- The tyre of a 160 g camera car that steers by skidding its wheels sideways, on hard floors and short carpet.
- The axle runs 22 mm over the floor.
- Hub, measured from the tyre's middle plane: a 29.8 mm drum; a ring of 36.4 mm diameter and 1.8 mm width, centred; and twelve cleats across it, 2 mm wide, 8 mm long, reaching 35.8 mm diameter.
- It must go on and stay on without glue.
- Inboard, a circuit board's edge lies 14.2 mm from the middle plane. Outboard there are 9.2 mm.
- Loads: 0.4 N in normal running, 27 N when someone leans on the car, 30 N against a wall. Drive torque peaks at 0.062 N m.
- Quantity: 12,000 a year.

The axle height gives a 44 mm diameter. I make the tyre 18 mm wide, in natural rubber for grip and stretch.

It holds by its own tension. An inner channel, 35.8 mm across and 8 mm wide at its floor, wraps the cleats; the 36.4 mm ring stretches it by 0.6 / 35.8 = 1.7 %. The channel's sides keep it from walking off, and its mouth widens to 10 mm. Whether the stretch alone carries 0.062 N m is to be tested.

For carpet there are twenty wavy lugs, parted by grooves 2.7 mm wide and up to 1.6 mm deep. A 1.2 mm rib round the middle ties them together. The crown drops 1.6 mm toward the sides, so on a hard floor the tyre touches near its middle and scrubs less in a turn. At the middle, 2.5 mm of rubber is left between groove and channel.

The channel is an undercut, so the tyre is compression-moulded on a loose core and stretched off it.

The model, in FreeCAD:

```python
"""Tyre."""

import math
import FreeCAD as App
import Part
from FreeCAD import Vector

TYRE_D, TYRE_W, TYRE_BORE = 44, 18, 30
CROWN_DROP, FLOOR_DROP, SHOULDER_R = 1.6, 1.2, 1.5
GROOVES, GROOVE_W, GROOVE_DEEP, GROOVE_WAVE = 20, 2.7, 1.6, 1.5
TREAD_RIB_W, TREAD_RIB_SUNK = 1.2, 0.3
SEAT_D, SEAT_W, SEAT_MOUTH = 35.8, 8, 10  # channel that wraps the hub's cleats

ORIGIN, AXIS = Vector(0, 0, 0), Vector(0, 0, 1)


def bow_radius(drop):
    """Radius of the arc across the tyre that drops that much toward the side walls."""
    return ((TYRE_W / 2) ** 2 + drop**2) / (2 * drop)


def arc(a, b, c):
    return Part.Arc(a, b, c).toShape()


def spline(points):
    curve = Part.BSplineCurve()
    curve.interpolate(points)
    return curve.toShape()


crown, floor, half = TYRE_D / 2, TYRE_D / 2 - GROOVE_DEEP, TYRE_W / 2
bore, seat = TYRE_BORE / 2, SEAT_D / 2
pitch = 360 / GROOVES

wave = [(GROOVE_WAVE * math.sin(math.pi * k / 4), (half + 0.5) * k / 4) for k in range(-4, 5)]
near = [Vector(seat, y - GROOVE_W / 2, z) for y, z in wave]
far = [Vector(seat, y + GROOVE_W / 2, z) for y, z in wave]
groove = Part.Face(Part.Wire([
    spline(near),
    Part.makeLine(near[-1], far[-1]),
    spline(far),
    Part.makeLine(far[0], near[0]),
])).extrude(Vector(crown - seat + 1, 0, 0))

# section of the tread, with its shoulders rounded; its root is sunk in the carcass
root = (seat + floor - FLOOR_DROP) / 2
bow = bow_radius(CROWN_DROP)
shoulder_z = half - SHOULDER_R
shoulder_x = crown - bow + math.sqrt((bow - SHOULDER_R) ** 2 - shoulder_z**2)
start = math.atan2(shoulder_z, shoulder_x - (crown - bow))
shoulder = [
    (shoulder_x + SHOULDER_R * math.cos(a), shoulder_z + SHOULDER_R * math.sin(a))
    for a in (start, (start + math.pi / 2) / 2, math.pi / 2)
]
top = [Vector(x, 0, z) for x, z in shoulder]
bottom = [Vector(x, 0, -z) for x, z in shoulder]
tread = Part.Face(Part.Wire([
    arc(bottom[0], Vector(crown, 0, 0), top[0]),
    arc(*top),
    Part.makePolygon([top[2], Vector(root, 0, half), Vector(root, 0, -half), bottom[2]]),
    arc(*reversed(bottom)),
]))

# one wavy lug, between two grooves
sector = tread.rotated(ORIGIN, AXIS, -pitch / 2).revolve(ORIGIN, AXIS, 2 * pitch)
pieces = sector.cut(groove).cut(groove.rotated(ORIGIN, AXIS, pitch))
lug = max(pieces.Solids, key=lambda s: abs(s.Volume))
lugs = [lug.rotated(ORIGIN, AXIS, i * pitch) for i in range(GROOVES)]

# the carcass, and the rib that ties the lugs together
bow = bow_radius(FLOOR_DROP)


def floor_point(z):
    """Point of the groove floor at that height."""
    return Vector(floor - bow + math.sqrt(bow**2 - z**2), 0, z)


rib_r, rib_z = crown - TREAD_RIB_SUNK, TREAD_RIB_W / 2
section = Part.Face(Part.Wire([
    arc(floor_point(-half), floor_point(-half / 2), floor_point(-rib_z)),
    Part.makePolygon([
        floor_point(-rib_z),
        Vector(rib_r, 0, -rib_z),
        Vector(rib_r, 0, rib_z),
        floor_point(rib_z),
    ]),
    arc(floor_point(rib_z), floor_point(half / 2), floor_point(half)),
    Part.makePolygon([
        floor_point(half),
        Vector(bore, 0, half),
        Vector(bore, 0, SEAT_MOUTH / 2),
        Vector(seat, 0, SEAT_W / 2),
        Vector(seat, 0, -SEAT_W / 2),
        Vector(bore, 0, -SEAT_MOUTH / 2),
        Vector(bore, 0, -half),
        floor_point(-half),
    ]),
]))
# the seam of the revolve lies under a lug
carcass = section.rotated(ORIGIN, AXIS, pitch / 2).revolve(ORIGIN, AXIS, 360)

result = carcass.multiFuse(lugs).removeSplitter()
Part.show(result)
```
